A bright accent band frames the rear deck of a toy quadcopter. It is decorative and carries no load beyond handling and light knocks. Datum: midway between the arm pivots, x toward the tail, heights from the ledge it lies on.

- The ledge is 1 mm thick. Its outer edge runs on each side through about (7.5, 12.6), (14.5, 14.8), (35.6, 12.5) and (37.2, 4).
- Inside the band, a deck rises 2.1 mm. Its half outline at the ledge is (16.4, 10.1), (19, 11.2), (32.1, 9.5), (32.7, 3); at its top it stands 0.05 mm inside that.
- The canopy's flank follows the line from (-3.9, 11.9) to (28.6, 8.1), but leans in: it stands 0.11 mm inside that line at the ledge and 0.18 mm inside it at the deck's top.
- The ledge has four 1.5 mm holes at (13.6, ±12.1) and (33.8, ±9.3), open below.
- Leave the battery's hood uncovered: 9.6 mm wide, from x 34 back. The ledge is cut away for it, 10 mm wide, from the deck back.
- It must not work loose or come off in a child's hand.
- 200,000 a year are needed.

A separate band can be painted without masking the body around it. I mould it in ABS, which takes paint well, and spray it silver with its pegs masked.

It is a single U, so both sides go on together. A bridge 1.1 mm wide joins them between the deck and the open notch for the battery's hood. The outer edge is 1 mm high, and the top slopes up to about 2.1 mm beside the deck. The gap to the deck is 0.1 mm at the ledge and 0.15 mm at the top. To the canopy, which leans away, it is 0.13 mm at the ledge and up to 0.2 mm at the top.

Four 1.3 mm pegs pass through the 1.5 mm holes. Their ends are melted into heads 2.4 mm wide and 0.6 mm high under the ledge. The heads can't pull back through the holes, and no glue or screws show. The underside is flat, so the mould parts there and needs no slides.

The part in CadQuery (millimetres):

```python
"""Tail trim. Heights here are from the floor under the craft; the ledge lies at 23.2."""

import math
import cadquery as cq

WALL = 1
GAP = 0.1
BEYOND = 40  # where a cut runs out of the body
LEDGE = 23.2
DECK = 25.3
NOSE = [(-38, 7, 2.5), (-31, 14.2, 4)]
SHOULDER = (-8.4, 14.8, 1.9)
NOTCH_X, NOTCH_HALF = 33.9, 5
DECK_PLAN = [(16.4, 10.1, 0), (19, 11.2, 3), (32.1, 9.5, 2.2), (32.7, 3, 20)]
CANOPY = [*NOSE, SHOULDER, (-3.9, 11.9, 0.8), (28.6, 8.1, 2.6)]
TRIM_FOOT = [(4.2, 10.8, 0), (14.4, 14.8, 6), (35.7, 12.5, 2.7), (37.2, 4, 20)]
TRIM_RIDGE = [(14.6, 8.9, 0), (19, 10.9, 3), (31.8, 9.2, 2), (32.4, 3, 20)]
TRIM_EDGE, TRIM_TIP = 24.2, 5.6
TRIM_PEGS, TRIM_PEG_D = [(13.6, 12.1), (33.8, 9.3)], 1.3
STAKE_D, STAKE_H = 2.4, 0.6  # their heat-staked heads


def whole(half):
    """A right half outline and its mirror image."""
    return [*half, *((p[0], -p[1], *p[2:]) for p in reversed(half))]


def inset(points, by):
    """The outline with every side moved inward; its corners stay concentric."""
    corners = [cq.Vector(x, y, 0) for x, y, _ in points]
    hand = math.copysign(1, sum(a.cross(b).z for a, b in zip(corners, corners[1:] + corners[:1])))
    moved = []
    for k, here in enumerate(corners):
        u, v = (here - corners[k - 1]).normalized(), (corners[(k + 1) % len(corners)] - here).normalized()
        to = here + cq.Vector(-u.y - v.y, u.x + v.x, 0) * (hand * by / (1 + u.dot(v)))
        r = points[k][2]
        moved.append((to.x, to.y, r and max(r - by * hand * math.copysign(1, u.cross(v).z), 0.15)))
    return moved


def plan(points, z=0, by=0):
    """The wire of an outline with rounded corners at height z, moved inward by so much."""
    points, runs = inset(points, by), []
    corners = [cq.Vector(x, y, z) for x, y, _ in points]
    for k, here in enumerate(corners):
        u, v = (corners[k - 1] - here).normalized(), (corners[(k + 1) % len(corners)] - here).normalized()
        r, half = points[k][2], u.getAngle(v) / 2
        if r:
            reach = r / math.tan(half)
            middle = here + (u + v).normalized() * (r / math.sin(half) - r)
            runs.append([here + u * reach, middle, here + v * reach])
        else:
            runs.append([here])
    edges = []
    for run, following in zip(runs, runs[1:] + runs[:1]):
        if len(run) > 1:
            edges.append(cq.Edge.makeThreePointArc(*run))
        edges.append(cq.Edge.makeLine(run[-1], following[0]))
    return cq.Wire.assembleEdges(edges)


def prism(points, z0, z1, by=0):
    """An outline raised from z0 to z1, moved inward by so much."""
    return cq.Workplane("XY").add(plan(points, z0, by)).toPending().extrude(z1 - z0)


def posts(places, d, z_top, height):
    """Round posts of diameter d, which hang from z_top."""
    return cq.Workplane("XY", origin=(0, 0, z_top)).pushPoints(places).circle(d / 2).extrude(-height)


def tail_trim(peg_length):
    sections = [
        plan(whole(TRIM_FOOT), LEDGE),
        plan(whole(TRIM_FOOT), TRIM_EDGE, 0.1),
        plan(whole(TRIM_RIDGE), DECK + 0.1),
    ]
    height = DECK + 1 - LEDGE
    notch = cq.Workplane("XY", origin=(NOTCH_X, 0, LEDGE)).box(
        BEYOND - NOTCH_X, 2 * NOTCH_HALF, height, centered=(False, True, False)
    )
    tip = cq.Workplane("XY", origin=(0, 0, LEDGE)).box(
        TRIM_TIP, 2 * BEYOND, height, centered=(False, True, False)
    )
    return (
        cq.Workplane(obj=cq.Solid.makeLoft(sections, True))
        .cut(prism(whole(DECK_PLAN), LEDGE, DECK + 1, -GAP))
        .cut(prism(whole(CANOPY), LEDGE, DECK + 1, -0.02))
        .cut(notch)
        .cut(tip)
        .union(posts(whole(TRIM_PEGS), TRIM_PEG_D, LEDGE, peg_length))
    )


def make_tail_trim():
    """As fitted: its pegs are heat-staked under the ledge."""
    return tail_trim(WALL).union(posts(whole(TRIM_PEGS), STAKE_D, LEDGE - WALL, STAKE_H))


result = make_tail_trim()
```
